This is the outer body of a non-rewirable UK plug, gripped by hand and pulled by its cord with up to 100 N, at -25 to +40 C, 30,000 a year; its edge must stay 9.5 mm or more from the live and neutral pins (BS 1363), and on a twin outlet it has 73 mm of width. Take as datum the point on the pin face midway between those pins, which are 6.35 x 4 mm and 22.2 mm apart, with the earth pin 22.2 mm above. The body encloses a carrier plate, 39 x 38 mm and centred 11 mm up, whose edge is stepped back 1.5 mm at the face, and a soft core of 36 x 36 mm that rises 15.8 to 18 mm behind the face and has two 5 mm pockets. An 8.5 mm cord leaves downward, 13.5 mm behind the face, from an 11.8 mm hump that ends 13.7 mm below the datum.

Nobody needs to open this plug, so its body is shot in TPE straight over the wired core, with no seam or screws.

The foot is about 51 mm wide, which leaves the neighbouring outlet free. Its lower edge lies 9.6 mm from the live and neutral pins, so fingertips stay away from them. Above it the sides draw in to grips about 40 mm apart, where the wall is some 1.7 mm. The back is 21 mm high and covers the core's 18 mm top by 3 mm, but the hump, which reaches 13.5 + 5.9 = 19.4 mm, by only 1.6 mm.

The body runs 1.5 mm under the carrier's stepped edge and fills the core's two pockets, so it can't peel off. A 1.6 mm hole in the back is left by the tool pin that holds the core down.

The tail tapers from 14.5 to 11.5 mm over 28 mm. Slots in four rows let it bend with the cord. If the tail alone took the 100 N, its ring round the hump, about 47 mm2 at its thinnest, would see 100 / 47 = 2.1 MPa.

CAD program (CadQuery, mm):

```python
"""Plug body. The origin is the datum on the pin face; y points up to the earth pin, z out of the back."""

import cadquery as cq

DRAFT = 0.6
CORD_D = 8.5
PLUG_FOOT = [(24.5, -11.6, 10), (25.5, 7, 20), (22, 17, 20), (22, 32.2, 10)]  # half outlines: x, y, radius
PLUG_GRIP = [(20, -9.7, 7), (19.8, 6, 30), (21.8, 21, 15), (21.5, 32, 9)]
PLUG_PAD = [(8.5, -8.5, 1), (8.5, 6, 22), (19.8, 22, 2), (18.5, 30.5, 8)]
PLUG_Z, TAIL_Z, TAIL_Y, TAIL_D, TAIL_SLOTS = (7, 18.5, 21), 13.5, (-10, -38), (14.5, 11.5), (4, 4.5)
CARRIER = (39, 38, 6)
CARRIER_Y = 11
CARRIER_T = 3.5
CARRIER_LIP = 1.5
INNER_PAD, INNER_PAD_TOP = [(6.5, -6, 1), (6.5, 3, 10), (17, 21.5, 2), (16.5, 28, 4)], 18  # it covers the earth core and the splices
INNER, INNER_TOP, KEY_D, KEYS = (36, 36, 5), 15.8, (4, 6), [(-12.5, 23.5), (12.5, 23.5), (0, -2)]  # keys that hold the core in the carrier: shank and head; a plain pocket, 1 mm narrower than the head, lies behind each of the first two
CORD_END = -9
CORD_RING = (10.2, 7.7, 3)


def rise(outline, z0, z1, at=((0, 0),), draft=DRAFT):
    """Drafted bosses, ribs or cored holes that narrow from z0 toward z1. outline: a face, a diameter, or (x size, y size[, radius])."""
    if isinstance(outline, cq.Face):
        profile = cq.Workplane().add(outline)
    elif isinstance(outline, tuple):
        sketch = cq.Sketch().rect(*outline[:2])
        if len(outline) > 2:
            sketch = sketch.vertices().fillet(outline[2])
        profile = cq.Workplane().placeSketch(sketch)
    else:
        profile = cq.Workplane().circle(outline / 2)
    solid = profile.extrude(abs(z1 - z0), taper=draft).val()
    up = 1 if z1 > z0 else -1
    base = cq.Workplane(cq.Plane((0, 0, z0), (1, 0, 0), (0, 0, up)))
    return base.pushPoints([(x, up * y) for x, y in at]).eachpoint(lambda loc: solid.moved(loc), True)


def carrier_plate():
    """The plug's body closes under its stepped edge"""
    lip = tuple(v - 2 * CARRIER_LIP for v in CARRIER[:2]) + CARRIER[2:]
    return rise(CARRIER, CARRIER_T, CARRIER_LIP, [(0, CARRIER_Y)]).union(rise(lip, CARRIER_LIP, 0, [(0, CARRIER_Y)]))


def on_cord(y):
    """On the cord's axis, z toward the tail."""
    return cq.Workplane("XZ", origin=(0, y, TAIL_Z))


def plug_cord():
    """The cord's end with its crimped ring."""
    ring = on_cord(CORD_END - 0.5).circle(CORD_RING[0] / 2).extrude(CORD_RING[2])
    return on_cord(CORD_END).circle(CORD_D / 2).extrude(60).union(ring)


def inner_form():
    """The inner moulding's outside: a hump over the cord's ring, a pad over the cores, and two pockets that the body keys into"""
    return (
        rise(INNER, CARRIER_T, INNER_TOP, [(0, CARRIER_Y)])
        .union(rise(plug_outline(INNER_PAD), INNER_TOP, INNER_PAD_TOP))
        .union(on_cord(0).circle((CORD_RING[0] + 1.6) / 2).extrude(CORD_RING[2] + 1.7 - CORD_END))
        .cut(rise(KEY_D[1] - 1, INNER_PAD_TOP, CARRIER_T + 3, KEYS[:2]))
    )


def plug_outline(half):
    """The whole outline as a face that looks along +z, out of the back."""
    corners = half + [(-x, y, r) for x, y, r in half[::-1]]
    face = cq.Face.makeFromWires(cq.Wire.makePolygon([cq.Vector(x, y, 0) for x, y, r in corners], close=True))
    for x, y, r in corners:
        corner = min(face.Vertices(), key=lambda v: (v.Center() - cq.Vector(x, y, 0)).Length)
        face = face.fillet2D(r, [corner])
    # the outline is symmetric, so half a turn about y only flips its normal
    return face if face.normalAt().z > 0 else face.rotate(cq.Vector(0, 0, 0), cq.Vector(0, 1, 0), 180)


count, pitch = TAIL_SLOTS
body = cq.Workplane()
for half, z0, z1, draft, edge in zip((PLUG_FOOT, PLUG_GRIP, PLUG_PAD), (0, PLUG_Z[0] - 2, PLUG_Z[1] - 2), PLUG_Z, (1, 1.5, 2), (1.5, 1.8, 0.8)):
    tier = rise(plug_outline(half), z0, z1, draft=draft)
    body = body.union(tier.faces(">Z").edges().fillet(edge))
body = body.union(rise((17, 6, 2), 0, TAIL_Z + 6, [(0, TAIL_Y[0] + 1.5)], draft=1))
tail = cq.Solid.makeCone(
    TAIL_D[0] / 2, TAIL_D[1] / 2, TAIL_Y[0] - TAIL_Y[1], cq.Vector(0, TAIL_Y[0], TAIL_Z), cq.Vector(0, -1, 0)
)
body = body.union(cq.Workplane(obj=tail))
body = body.union(on_cord(TAIL_Y[0]).circle(TAIL_D[0] / 2).extrude(-2))
slots = [(s * 5.5, TAIL_Y[1] + pitch * (k + 1)) for s in (-1, 1) for k in range(count)]
for s in (-1, 1):
    body = body.cut(rise((7, 1.9), TAIL_Z + 9 * s, TAIL_Z + 1.2 * s, slots, draft=1))
body = body.cut(rise(1.6, PLUG_Z[2], INNER_PAD_TOP, [(0, 8)], draft=0))  # left by the pin that holds the inner moulding down
body = body.cut(carrier_plate().union(inner_form()).union(plug_cord()))

result = body
```
